- Ceiling of a robot cell in a clean-room machine. Air from the hood above may enter only through four fan filter units.
- Datum: the cabinet's centreline (x) and the front edge of this bay (y), where the next deck begins. The bay ends at y 1285.
- Carried by level frame bars 50 wide, centred at y 0, 630 and 1260, and by side bars whose inner edges are at x ±1350. The hood's skin reaches in to x ±1370.
- Filter units: 1175 x 575, 29 kg each, centred at x ±640, y 315 and 945. They stand on a rim 20 wide.
- Cable trays 80 wide run along y at x 0 and x 1300. Five cables, at most 5 thick, drop into the cell at x 1300, y 565, through a grommet for a 50 hole. The grommet's bore is 42 and open.
- 20 a year.

Every joint in this ceiling could leak unfiltered air, so it is one flat sheet: 304, 1.5 thick, laser-cut and passivated. Without folds it lies flat on the bars and their sealant.

- **2736 x 1285.** It overlaps each side bar by 18 and stays 2 clear of the hood's skin.
- **Four openings, 1135 x 535.** Each equals the inside of a unit's rim, so the rim rests on sheet all round and the air path is not narrowed.
- **1.5 thick is enough.** The long rims stand beside the frame bars, and the openings' edges are only 22.5 from them. Half a unit's weight gives at most 142 x 22.5 / 441 mm³ = 7 MPa.
- **Strip 145 wide between the left and right openings.** It leaves room for the middle cable tray.
- **One 50 hole at x 1300.** It takes the grommet and passes 25 inside the side bar. Round the cables alone, some 1300 mm² of the grommet's bore would stay open to the hood, though air may enter only through the filter units. So a plug of closed-cell foam, 45 across, 20 thick and slit for the cables, is squeezed into the bore once they are in, and sealed over from above with the bars' sealant.

The model, in build123d:

```python
"""Cell deck. The origin is the middle of the sheet's underside, at y 642.5 from the bay's front edge; the y values below run from the cabinet's front, 835 before that edge."""

from build123d import *

def size_of(limits):
    return limits[1] - limits[0]


def middle(limits):
    return sum(limits) / 2


WIDTH = 2800
DEPTH = 3300
SPLIT_Y = 2120  # the front and rear modules part here
SKIN = 1.5
CABINET_Y = 835
PORT_MIDDLE_X = -295
FASCIA_LIP = 30
FFU_L = 1175
FFU_W = 575
FFUS = [(PORT_MIDDLE_X, 430), (-640, 1150), (640, 1150), (-640, 1780), (640, 1780), (-450, 2530)]
DECKS = {"Port deck": (FASCIA_LIP + 2, CABINET_Y), "Cell deck": (CABINET_Y, SPLIT_Y), "Chamber deck": (SPLIT_Y, DEPTH - FASCIA_LIP - 2)}
DROP_HOLE = 50  # for a grommet, whose bore is plugged with foam round the cables
FRONT_TRAY_Y = 90
SIDE_TRAY_X = 1300
CROSS_TRAY_Y = 775
CABINET_DROP_X = 826
DROPS = {"signal": (CABINET_DROP_X, FRONT_TRAY_Y), "power": (CABINET_DROP_X, CROSS_TRAY_Y), "cell": (SIDE_TRAY_X, 1400), "service": (SIDE_TRAY_X, 3000)}
CUT = Mode.SUBTRACT


def within(places, limits):
    return [(x, y - middle(limits)) for x, y in places if limits[0] < y < limits[1]]


name = "Cell deck"

with BuildPart() as sheet:
    with BuildSketch():
        Rectangle(WIDTH - 2 * FASCIA_LIP - 4, size_of(DECKS[name]))
        with Locations(*within(FFUS, DECKS[name])):
            RectangleRounded(FFU_L - 40, FFU_W - 40, 10, mode=CUT)
        with Locations(*within(DROPS.values(), DECKS[name])):
            Circle(DROP_HOLE / 2, mode=CUT)
    extrude(amount=SKIN)

result = sheet.part
```
